- Blanks off an unused data port in a robot's connector panel; a customer may remove it later.
- Panel: 4 mm steel with a 12 mm hole, which is the datum.
- Threads in the panel: two M4, 15 mm to each side of the hole.
- A rubber gasket 1.5 mm thick lies under the part and must be pressed all round the hole.
- Room: a battery hatch begins 12 mm below the hole's centre; an air fitting begins about 40 mm to one side.
- Carton dust and splashes, IP54. No load but the screws.
- 300 a year are needed.

All this part has to do is press a gasket round a small hole, so it is a flat plate. Laser-cut S235 needs no tooling, and paint protects it.

It measures 42 by 22 mm. Half the height is 11 mm, which leaves 1 mm to the battery hatch and still gives 5 mm of gasket above and below the 12 mm hole. The length leaves 6 mm beyond each screw's centre, and the corners are rounded to 4 mm.

The plate is 2 mm thick, since the screws sit only 15 mm from the middle and a short span needs little stiffness. An M4×8 then passes 3.5 mm of cover and gasket and fills the panel's 4 mm of thread. The two holes are 4.5 mm, so the cover goes on without fitting.

The model, in build123d:

```python
"""Fieldbus cover."""

import math
from dataclasses import dataclass
from types import SimpleNamespace as Sizes
from build123d import *

LOWER_ARM = 870
LEVER_L = 160
LEVER_W = 34
LEVER_T = 35
LEVER_NECK, LEVER_HEAD, LEVER_BLEND, LEVER_CORNER = 140, 66, 24, 5  # the lever's flared head stays in the striker's way, even with a bumper crushed
PIVOT_D = 25
ZERO_PIN = 8
SHOULDER_ZERO = (8, 194)
ELBOW_ZERO_R = 140
STOCK = 3
LEAD = 0.5  # lead-in chamfer
DRILL_POINT = 140
PITCH = {3: 0.5, 4: 0.7, 5: 0.8, 6: 1, 8: 1.25, 10: 1.5, 12: 1.75, 14: 2, 16: 2, 20: 2.5}
CLEAR = {3: 3.4, 4: 4.5, 5: 5.5, 6: 6.6, 8: 9, 10: 11, 12: 13.5, 14: 15.5, 20: 22}
KEY_GRIP = 0.02  # a shaft's keyway is P9, and grips its key
PEDESTAL_H = 600
TOP_W, TOP_T, TOP_CORNER = 530, 22, 24
FOOT_W, PLATE_T, ANCHOR_PITCH = 760, 20, 660  # foot plate and anchor holes
WALL_TOP, WALL_T, WALL_LEAN = 440, 10, 5.5
BOX_W = 280
BOX_H = 140
BOX_WINDOW = (232, 92)
PANEL_T, HATCH_T, COVER_T, GASKET_T = 4, 6, 2, 1.5
TURRET_D = 450
TURRET_DECK = 340
SHOULDER_SEAT = -28
ARM_HOLE_D = 62
ARM_HOLES = [(317, -120, 22), (609, -144, 18)]
ARM_PAD_Y, ARM_PADS = -270, (345, 625)  # harness pads on the far side
ARM_HOLDER = (672, -208, 116)
ARM_BOSSES = {"shoulder": (212, -103, 72), "elbow": (LOWER_ARM - ELBOW_ZERO_R, -130, 30)}  # x, y and width of the bosses of the zero holes
HUB_PILOT, HUB_DISH, HUB_FLOOR = 4, 6, (26, 22)  # at the shoulder, at the elbow
ELBOW_SEAT = -32
CENTRE_SUN = (2, 60)
SHOULDER_PINION, ELBOW_PINION = (1.5, 18), (1, 17)
SWIVEL_RV = Sizes(d=340, flange=36, body=296, back=18, front=76, out=260, high=86, pcd=318, n=16, screw=12, bore=82, out_screw=14, crank=(2, 40), sun=CENTRE_SUN, ratio=35)
SHOULDER_RV = Sizes(d=325, flange=34, body=284, back=20, front=62, out=250, high=72, pcd=304, n=16, screw=12, bore=56, out_screw=12, crank=(1.5, 63), sun=SHOULDER_PINION, ratio=141)
ELBOW_RV = Sizes(d=221, flange=26, body=186, back=16, front=44, out=168, high=54, pcd=204, n=12, screw=10, bore=38, out_screw=8, crank=(1, 68), sun=ELBOW_PINION, ratio=161)
BEND_RV = Sizes(d=164, flange=22, body=130, back=6, front=36, out=104, high=40, pcd=148, n=12, screw=6, bore=46, out_screw=6, spigot=64, shaft=20, key=6, ratio=79)
TWIST_RV = Sizes(d=130, flange=28, body=104, back=8, front=34, out=94, high=39, pcd=117, n=12, screw=6, bore=30, out_screw=6, spigot=50, shaft=14, key=5, ratio=59)
BATTERY_HOLES = [(-25, -17), (25, -17)]
STRAP_W = 40
GUIDE_R = 470
GUIDE_X = 55
GUIDE_T = 10
GUIDE_SPOKES = (0, 72)
SPACER_T, SHELF_T, SHELF_HOLDER = 3, 10, (92, -30)
POST_PITCH = (186, 176)
LID, LID_T, CHAMBER, CHAMBER_H, FLOOR_T, PAD, PAD_T = (270, 440), 5, (232, 430), 15, 8, (232, 400), 20
RISER_Y = -176
RISER_D = 82
RISER_BORE = 46
X, Y, Z = Vector(1, 0, 0), Vector(0, 1, 0), Vector(0, 0, 1)


def facing(way, at=(0, 0, 0), x_dir=None):
    return Plane(origin=at, x_dir=x_dir or (Y if abs(way.X) > 0.9 else X), z_dir=way)


def polar(radius, angle):
    return radius * math.cos(math.radians(angle)), radius * math.sin(math.radians(angle))


def on(plane, points, z=0):
    return [plane.from_local_coords((x, y, z)) for x, y in points]


def bolt_circle(pcd, count, start=None):
    return [polar(pcd / 2, (180 / count if start is None else start) + k * 360 / count) for k in range(count)]


def corners(width, depth, x=0, y=0):
    return [(x + i * width / 2, y + j * depth / 2) for i, j in ((-1, -1), (1, -1), (1, 1), (-1, 1))]


def blunt(points, radius):
    return [(x, y, radius) for x, y in points]


def outline(points):
    """A polygon; a third number rounds that corner."""
    with BuildSketch() as sketch:
        with BuildLine():
            Polyline(*[p[:2] for p in points], close=True)
        make_face()
        for x, y, radius in (p for p in points if len(p) == 3):
            fillet(sketch.vertices().sort_by_distance((x, y, 0))[0], radius)
    return sketch.sketch


def disc(d, x=0, y=0):
    with BuildSketch() as sketch:
        with Locations((x, y)):
            Circle(d / 2)
    return sketch.sketch


def revolved(points, plane=Plane.XY):
    """A half section of (radius, z) turned about the plane's normal."""
    with BuildPart() as part:
        with BuildSketch(Plane(plane.origin, plane.x_dir, -plane.y_dir)):
            add(outline(points))
        revolve(axis=Axis(plane.origin, plane.z_dir))
    return part.part


def rod(d, z0, z1, plane=Plane.XY):
    return revolved([(0, z0), (d / 2, z0), (d / 2, z1), (0, z1)], plane)


def slab(sketch, z0, z1, plane=Plane.XY):
    with BuildPart() as part:
        with BuildSketch(plane.offset(z0)):
            add(sketch)
        extrude(amount=z1 - z0)
    return part.part


@dataclass
class Cut:
    kind: str  # face, seat, pocket, groove, drill, ream, tap or keyway
    at: list  # points on the finished face
    way: Vector  # out of the metal
    d: float
    depth: float = 0
    over: float = 0  # metal above the face that goes too
    length: float = 0  # of an oblong face or a keyway
    island: float = 0  # a spigot that a face leaves standing
    rise: float = 0  # that spigot's height
    bore: float = 0  # in which a groove lies
    bevel: float = 0  # round a pocket's mouth
    pitch: float = 0
    jig: bool = False  # in a jig the drill has a point of 118 degrees, and the reamer goes down to it

    def __post_init__(self):
        self.at = [Vector(p) for p in (self.at if isinstance(self.at, list) else [self.at])]
        if self.kind == "tap":
            self.pitch = self.pitch or PITCH[self.d]

    @property
    def drill(self):
        """Diameter and full depth of the drilled hole."""
        return {"tap": (round(self.d - self.pitch + 0.01, 1), self.depth + 2 * self.pitch), "ream": (self.d - 0.2, self.depth + 1)}.get(self.kind, (self.d, self.depth))

    @property
    def slot(self):
        return self.d - KEY_GRIP

    def room(self):
        r = self.d / 2
        if self.kind == "keyway":
            with BuildSketch() as slot:
                SlotOverall(self.length, self.slot, rotation=90)
            return slab(slot.sketch, -self.depth, 1)
        if self.kind == "face" and self.length:
            return slab(outline(corners(self.length, self.d)), 0, self.over)
        if self.kind == "face":
            edge = self.island / 2
            middle = [(0, self.rise), (edge - LEAD, self.rise), (edge, self.rise - LEAD), (edge, 0)] if edge else [(0, 0)]
            return revolved([*middle, (r, 0), (r, self.over), (0, self.over)])
        if self.kind == "seat":
            return revolved([(0, -self.depth), (r, -self.depth), (r, -LEAD), (r + LEAD, 0), (0, 0)])
        if self.bevel:
            return revolved([(0, -self.depth), (r, -self.depth), (r, -self.bevel), (r + self.bevel + self.over, self.over), (0, self.over)])
        if self.kind in ("pocket", "groove"):
            return rod(self.d, -self.depth, self.over)
        core, deep = self.drill
        tip, end = (118, deep) if self.jig else (DRILL_POINT, self.depth)
        step = [(core / 2, -end)] * (end < deep) + [(r, -end)] * (core < self.d)
        return revolved([(0, -deep - core / 2 / math.tan(math.radians(tip / 2))), (core / 2, -deep), *step, (r, self.over), (0, self.over)])


def machine(cuts):
    """Takes the features from the piece that is being built."""
    for cut in cuts.values():
        room = cut.room()
        with Locations(*[facing(cut.way, p).location for p in cut.at]):
            add(room, mode=Mode.SUBTRACT)


def faced(at, way, d, over=12, **more):
    return Cut("face", at, way, d, over=over, **more)


def zero_hole(at, way, jig=True):
    return Cut("ream", at, way, ZERO_PIN, 7, over=1, jig=jig)


def output_holes(unit):
    """The screws of a reducer's output; a solid carrier has them in three groups between its cranks."""
    if unit is SHOULDER_RV or unit is ELBOW_RV:
        outer, inner = (108, 82) if unit is SHOULDER_RV else (72, 55)
        return [polar(r, group + a) for group in (60, 180, 300) for r, a in ((outer, -18), (outer, 0), (outer, 18), (inner, 9), (inner, -9))]
    if unit is BEND_RV or unit is TWIST_RV:
        radius, angles = (43, (45, 75, 105, 135)) if unit is BEND_RV else (38, (50, 70, 110, 130))
        return [polar(radius, half + a) for half in (0, 180) for a in angles]
    return bolt_circle(215, 12) if unit is SWIVEL_RV else bolt_circle(104, 10)


BASE_BOLTS = corners(385, 320) + corners(230, 400)
BASE_DOWELS = [(195, -115), (195, 115)]
PANEL_SCREWS = corners(250, 114) + [(14, -57), (14, 57)]
PLATE_SCREWS = [(-58, 0), (58, 0)]
GUIDE_SCREWS = [polar(188, a) for a in (58, 70, 82)]
SIDE_TAB, SIDE_TAB_SCREWS = Plane((*polar(TURRET_D / 2, 70), 300), (*polar(1, 160), 0), (*polar(1, 70), 0)), [(0, -14), (0, 10)]
LUG_FACE, LUG_SCREWS = facing(X, (264, 0, 306)), [(-14, 0), (14, 0)]
ARM_HUBS = {"shoulder": (facing(Y, (0, SHOULDER_SEAT - SHOULDER_RV.high, 0)), SHOULDER_RV, HUB_FLOOR[0], 141),
            "elbow": (facing(Y, (LOWER_ARM, ELBOW_SEAT - ELBOW_RV.high, 0)), ELBOW_RV, HUB_FLOOR[1], 108)}  # carrier's face, reducer, floor, outer radius
ARM_CLIPS = [(ARM_PADS[0] - 10, ARM_PAD_Y, 20), (ARM_PADS[1] + 10, ARM_PAD_Y, 20)]
DUCT_SCREWS = [(x, ARM_PAD_Y, z) for x in (ARM_PADS[0] + 10, ARM_PADS[1] - 10) for z in (-47, 47)]
ARM_CUTS = {"core holes": Cut("pocket", ARM_HOLES, Y, ARM_HOLE_D, 28, over=4.5, bevel=4),
            **{end + " zero boss": faced((x, y, 0), Y, d + 22, 6) for end, (x, y, d) in ARM_BOSSES.items()},
            "shoulder zero": Cut("ream", (SHOULDER_ZERO[1], ARM_BOSSES["shoulder"][1], -SHOULDER_ZERO[0]), Y, 12, 12, jig=True),
            "elbow zero": zero_hole((*ARM_BOSSES["elbow"][:2], 0), Y)}
for end, (hub, unit, floor, radius) in ARM_HUBS.items():
    ARM_CUTS |= {end + " hub face": faced(hub.offset(HUB_PILOT).origin, Y, 2 * radius + 8),
                 end + " pilot": Cut("seat", hub.offset(HUB_PILOT).origin, Y, unit.out, HUB_PILOT),
                 end + " pinion room": Cut("pocket", hub.origin, Y, 40, 11),
                 end + " screws": Cut("drill", on(hub, output_holes(unit)), Y, CLEAR[unit.out_screw], floor + 1),
                 end + " screw floor": faced(hub.offset(-floor).origin, -Y, unit.out - 8, 5),
                 end + " grease": Cut("tap", on(hub, [polar(32, 120), polar(32, 240)], HUB_DISH - floor), -Y, 6, floor + 7)}
ARM_CUTS |= {"harness pads": faced([(x, ARM_PAD_Y, 0) for x in ARM_PADS], -Y, 130, length=60),
             "clips": Cut("tap", ARM_CLIPS, -Y, 6, 12),
             "duct screws": Cut("tap", DUCT_SCREWS, -Y, 5, 10),
             "holder boss": faced(ARM_HOLDER, Z, 60, 6),
             "holder screw": Cut("tap", ARM_HOLDER, Z, 10, 18)}
SHELF_SCREWS = corners(28, 104, 158)


def flat(rim, thick, holes=(), windows=(), cuts=None):
    return Sizes(rim=rim, thick=thick, holes=holes, windows=windows, cuts=cuts or {})


def tapped(points, d, thick):
    return Cut("tap", on(Plane.XY, points, thick), Z, d, thick + 2 * PITCH[d])


def flat_face(piece):
    with BuildSketch() as sketch:
        add(outline(piece.rim) if isinstance(piece.rim, list) else piece.rim())
        for d, places in piece.holes:
            with Locations(*places):
                Circle(d / 2, mode=Mode.SUBTRACT)
        for window in piece.windows:
            add(outline(window), mode=Mode.SUBTRACT)
    return sketch.sketch


def guide_frame_rim():
    inner, outer = 238, 274
    with BuildSketch() as sketch:
        Circle(outer)
        Circle(inner, mode=Mode.SUBTRACT)
        add(outline([(0, 0), polar(600, -6), polar(600, 42), polar(600, 88)]), mode=Mode.INTERSECT)
        add(outline([polar(174, 53), polar(250, 53), polar(262, 70), polar(250, 87), polar(174, 87), polar(174, 70)]))
        for angle in GUIDE_SPOKES:
            start = 250 - polar(GUIDE_X, angle)[0]
            with Locations(Pos(GUIDE_X, 0) * Rot(0, 0, angle) * Pos(start, 0)):
                Rectangle(GUIDE_R + 8 - start, STRAP_W, align=(Align.MIN, Align.CENTER))
    return sketch.sketch


def pedestal_top_rim():
    with BuildSketch() as sketch:
        Rectangle(TOP_W, TOP_W)
        chamfer(sketch.vertices(), TOP_CORNER)
    return sketch.sketch


def stop_lever_rim():
    half = [(0, LEVER_W / 2), (LEVER_NECK, LEVER_W / 2, LEVER_BLEND), (LEVER_L, LEVER_HEAD / 2, LEVER_CORNER)]
    with BuildSketch() as sketch:
        add(outline([(x, -y, *radius) for x, y, *radius in half] + half[::-1]))
        Circle(30)
        fillet(sketch.vertices().filter_by_position(Axis.X, 20, 29), 12)
    return sketch.sketch


WALL_RISE = PEDESTAL_H - PLATE_T - TOP_T
WALL_H = (WALL_RISE - polar(WALL_T, WALL_LEAN)[1]) / polar(1, WALL_LEAN)[0]
WALL_SPREAD = polar(WALL_H, WALL_LEAN)[1]
WALL_IN = WALL_TOP / 2 - WALL_T  # each wall butts on the inside of the next
MAIN_SOCKETS, MAIN_SOCKET_SCREWS = [(-90, 0), (-20, 0)], (32, 103)
USER_SOCKET, AIR_PORT, BUS_PORT, BATTERY_AT = (33, -20), (33, 26), (88, 40), (88, -15)
BUS_SCREWS, BATTERY_SCREWS = [(-15, 0), (15, 0)], corners(44, 74)
BOX_AT, IO_BOX = (-155, -14), (200, 90, 40)
IO_SCREWS = corners(IO_BOX[0] + 16, 60)
TAB_TOP = TURRET_DECK - LUG_FACE.origin.Z
SHELF_CLIPS, TOOL_CLIP = [(70, 84), (-110, 84)], (110, 50)
LID_SCREWS = [(hand * (CHAMBER[0] / 2 - 7), k * (CHAMBER[1] - 14) / 8) for hand in (-1, 1) for k in range(-4, 5)] + corners(110, CHAMBER[1] - 14)
RISER_SCREWS = corners(56, 38)
SUCTION_HOLES = [(38 * i, 40 * j) for i in range(-2, 3) for j in range(-4, 5)]
PAD_CELL = (30, 32)  # 45 of them hold 1,250 N at 0.3 bar, three times the heaviest box
RESTRICTOR, WELL = 1.2, (5, 5)  # an uncovered cell leaks 0.56 m3/h at 0.3 bar, half the pad 12; the well over each keeps the fine hole short
PANEL_RIM = blunt(corners(BOX_W - 10, BOX_H - 6), 5)
HATCH_RIM, HATCH_WINDOW, BUS_RIM = blunt(corners(58, 86), 4), (46, 62), blunt(corners(42, 22), 4)
CHAMBER_ROOM = blunt(corners(CHAMBER[0] - 28, CHAMBER[1] - 28), 6)
FLATS = {
    "Pedestal foot": flat(blunt(corners(FOOT_W, FOOT_W), 30), PLATE_T, [(24, corners(ANCHOR_PITCH, ANCHOR_PITCH)), (420, [(0, 0)])]),
    "Pedestal top": flat(pedestal_top_rim, TOP_T + STOCK, [(120, [(0, 0)])], cuts={
        "mounting face": faced((0, 0, TOP_T), Z, TOP_W + 40, length=TOP_W + 40),
        "bolts": tapped(BASE_BOLTS, 20, TOP_T), "dowels": Cut("ream", on(Plane.XY, BASE_DOWELS, TOP_T), Z, 12, 15, jig=True),
        "trough": tapped([(247, y) for y in (-13, 13)] + corners(26, 2 * 247), 8, TOP_T)}),
    "Pedestal wall": flat([(-WALL_IN - WALL_SPREAD, 0), (WALL_IN + WALL_T + WALL_SPREAD, 0), (WALL_IN + WALL_T, WALL_H), (-WALL_IN, WALL_H)], WALL_T),
    # Gaskets are drawn as cut; their screws squeeze them by a fifth
    "Panel gasket": flat(PANEL_RIM, GASKET_T, [(CLEAR[6], PANEL_SCREWS)], [blunt(corners(*BOX_WINDOW), 10)]),
    "Connector panel": flat(PANEL_RIM, PANEL_T, [(CLEAR[6], PANEL_SCREWS), (25.5, [USER_SOCKET]), (20.5, [AIR_PORT]), (12, [BUS_PORT])],
                            [blunt(corners(35, 82, *at), 2) for at in MAIN_SOCKETS] + [blunt(corners(*HATCH_WINDOW, *BATTERY_AT), 2)],
                            {"screws": tapped([p for at in MAIN_SOCKETS for p in corners(*MAIN_SOCKET_SCREWS, *at)] + [(x + BUS_PORT[0], y + BUS_PORT[1]) for x, y in BUS_SCREWS]
                                              + [(x + BATTERY_AT[0], y + BATTERY_AT[1]) for x, y in BATTERY_SCREWS], 4, PANEL_T)}),
    "Battery cover": flat(HATCH_RIM, HATCH_T, cuts={"screws": Cut("drill", on(Plane.XY, BATTERY_SCREWS, HATCH_T), Z, CLEAR[4], HATCH_T + 1),
                                                    "standoffs": tapped([(y, x) for x, y in BATTERY_HOLES], 3, HATCH_T)}),
    "Battery gasket": flat(HATCH_RIM, GASKET_T, [(CLEAR[4], BATTERY_SCREWS)], [blunt(corners(*HATCH_WINDOW), 2)]),
    "Fieldbus cover": flat(BUS_RIM, COVER_T, [(CLEAR[4], BUS_SCREWS)]),
    "Fieldbus gasket": flat(BUS_RIM, GASKET_T, [(CLEAR[4], BUS_SCREWS)]),
    "Type plate": flat(blunt(corners(136, 44), 4), COVER_T, [(CLEAR[4], PLATE_SCREWS)]),
    "Guide frame": flat(guide_frame_rim, GUIDE_T, cuts={"screws": Cut("drill", on(Plane.XY, GUIDE_SCREWS, GUIDE_T), Z, CLEAR[8], GUIDE_T + 1)}),
    "Guide tab": flat([(-32, -20, 6), (32, -20, 6), (32, TAB_TOP), (-20, TAB_TOP), (-32, 12, 6)], GUIDE_T, cuts={"screws": Cut("drill", on(Plane.XY, LUG_SCREWS, GUIDE_T), Z, CLEAR[8], GUIDE_T + 1)}),
    "Guide side tab": flat([(-28, -28, 6), (28, -28, 6), (28, TURRET_DECK - SIDE_TAB.origin.Z), (-28, TURRET_DECK - SIDE_TAB.origin.Z)], GUIDE_T,
                           cuts={"screws": Cut("drill", on(Plane.XY, SIDE_TAB_SCREWS, GUIDE_T), Z, CLEAR[8], GUIDE_T + 1)}),
    "Stop lever": flat(stop_lever_rim, LEVER_T, cuts={"pivot": Cut("ream", (0, 0, LEVER_T), Z, PIVOT_D, LEVER_T + 1)}),
    "Shelf spacer": flat(blunt(corners(48, 128, 158), 6), SPACER_T, [(CLEAR[8], SHELF_SCREWS)]),  # it holds the shelf clear of the roll motor
    "Elbow shelf": flat(blunt([(-278, -67), (187, -67), (187, 67), (110, 100), (-140, 100), (-278, 44)], 10), SHELF_T, [(CLEAR[8], SHELF_SCREWS)], [blunt(corners(194, 50, *BOX_AT), 12)],
                        {"holder": tapped([SHELF_HOLDER], 10, SHELF_T), "tool clip": tapped([TOOL_CLIP], 6, SHELF_T), "clips": Cut("drill", on(Plane.XY, SHELF_CLIPS, SHELF_T), Z, CLEAR[6], SHELF_T + 1),
                         "box": tapped([(x + BOX_AT[0], y + BOX_AT[1]) for x, y in IO_SCREWS], 5, SHELF_T)}),
    "Chamber lid": flat(blunt(corners(*LID), 8), LID_T, [(CLEAR[5], LID_SCREWS + [(x, y + RISER_Y) for x, y in RISER_SCREWS]), (CLEAR[8], corners(*POST_PITCH)), (RISER_BORE, [(0, RISER_Y)])]),
    "Chamber frame": flat(blunt(corners(*CHAMBER), 8), CHAMBER_H, windows=[CHAMBER_ROOM], cuts={"screws": Cut("drill", on(Plane.XY, LID_SCREWS, CHAMBER_H), Z, CLEAR[5], CHAMBER_H + 1)}),
    "Chamber gasket": flat(blunt(corners(*CHAMBER), 8), GASKET_T, [(CLEAR[5], LID_SCREWS)], [CHAMBER_ROOM]),
    "Riser gasket": flat(lambda: disc(RISER_D), GASKET_T, [(CLEAR[5], RISER_SCREWS), (RISER_BORE, [(0, 0)])]),
    "Restrictor plate": flat(blunt(corners(*CHAMBER), 8), FLOOR_T, cuts={
        "wells": Cut("drill", on(Plane.XY, SUCTION_HOLES, FLOOR_T), Z, *WELL, jig=True),
        "restrictors": Cut("drill", on(Plane.XY, SUCTION_HOLES, FLOOR_T - WELL[1]), Z, RESTRICTOR, FLOOR_T - WELL[1] + 1),
        "screws": tapped(LID_SCREWS, 5, FLOOR_T)}),
    "Foam pad": flat(blunt(corners(*PAD), 8), PAD_T, windows=[blunt(corners(*PAD_CELL, *at), 6) for at in SUCTION_HOLES]),
}


def point(frame, *at):
    return [round(v, 4) for v in (frame * Pos(Vector(*at))).position]


def toward(frame, way):
    return [round(v, 7) for v in (frame * Pos(way)).position - frame.position]


def end(copy, by, frame, at=(0, 0, 0), out=Z, row=Y, **more):
    return {"on": copy, "by": by, "at": point(frame, at), "out": toward(frame, out), "row": toward(frame, row), **more}


piece = FLATS["Fieldbus cover"]

with BuildPart() as part:
    extrude(flat_face(piece), amount=piece.thick, dir=Z)
    machine(piece.cuts)

result = part.part
```
